Copper coils lie in the slots of a motor's steel core, and each slot needs insulation between wire and iron. The winding runs on a 400 V class drive and is switched off at 155 °C.

Radii are from the motor's axis. A slot starts at 67 mm, where it is 5.7 mm wide. Its flanks open at 5 degrees each to a round floor of 5.33 mm radius, centred at 95.6 mm. Wire enters through a 3 mm mouth on the inner side, which must stay open until the wire is in. A separate film wedge then closes the slot under the tooth tips, and its legs lap 5 mm inside your insulation. The core is 203 mm long with sharp stamped edges, and the coils bend away no nearer than 8 mm from its ends.

Every tenth of a millimetre you use is lost to copper. With 36 slots a motor, we need 14,400 a year.

The insulation has to be thin, stand more than 155 °C and follow a round-bottomed slot. I use PPSU film of 180 °C grade, 0.35 mm thick, cut with a steel-rule die and folded hot over a form. Moulding so thin a wall over this length would be difficult.

Folded, the film is a U that lines both flanks and the floor. It stands 0.03 mm off the iron, so that it slides in from the end of the core. Its open side faces the mouth, from 67.03 mm radius outward, which leaves the way free for the wire.

It is 211 mm long, so 4 mm stands out at each end. That keeps the wire off the core's sharp edges and lengthens the path along the surface from copper to iron. It still ends 4 mm before the coils bend.

The part in FreeCAD (millimetres):

```python
"""Slot liner."""

import math
import FreeCAD as App
import Part
from FreeCAD import Vector

SHEET, SHEETS = 0.5, 406
CORE_L = SHEET * SHEETS
SLOTS = 36
TOOTH_W = 6
SLOT_START = 67
SLOT_CENTRE = 95.6
SLOT_TAPER = 180 / SLOTS
SLOT_R = SLOT_CENTRE * math.sin(math.radians(SLOT_TAPER)) - TOOTH_W / 2
LINER_T, LINER_PLAY, CUFF = 0.35, 0.03, 4


def polar(r, degrees):
    return r * math.cos(math.radians(degrees)), r * math.sin(math.radians(degrees))


def slot_flank(u, inset=0):
    """Half the slot's width at u from the axis: the teeth have parallel sides."""
    return u * math.tan(math.radians(SLOT_TAPER)) - (TOOTH_W / 2 + inset) / math.cos(math.radians(SLOT_TAPER))


def slot_outline(start, inset=0):
    """A slot along +x with its round floor, so much inside the iron."""
    u, v = polar(SLOT_R - inset, 90 + SLOT_TAPER)
    top = Vector(SLOT_CENTRE + u, v, 0)
    bottom = Vector(SLOT_CENTRE + u, -v, 0)
    sides = Part.makePolygon([
        top,
        Vector(start, slot_flank(start, inset), 0),
        Vector(start, -slot_flank(start, inset), 0),
        bottom,
    ])
    floor = Part.Arc(bottom, Vector(SLOT_CENTRE + SLOT_R - inset, 0, 0), top).toShape()
    return Part.Face(Part.Wire(sides.Edges + [floor]))


LINER_START, LINER_L, LINED = SLOT_START + LINER_PLAY, CORE_L + 2 * CUFF, LINER_PLAY + LINER_T

outside = slot_outline(LINER_START, LINER_PLAY).extrude(Vector(0, 0, LINER_L))
inside = slot_outline(SLOT_START, LINED).extrude(Vector(0, 0, LINER_L))
liner = outside.cut(inside)

result = liner
Part.show(result)
```
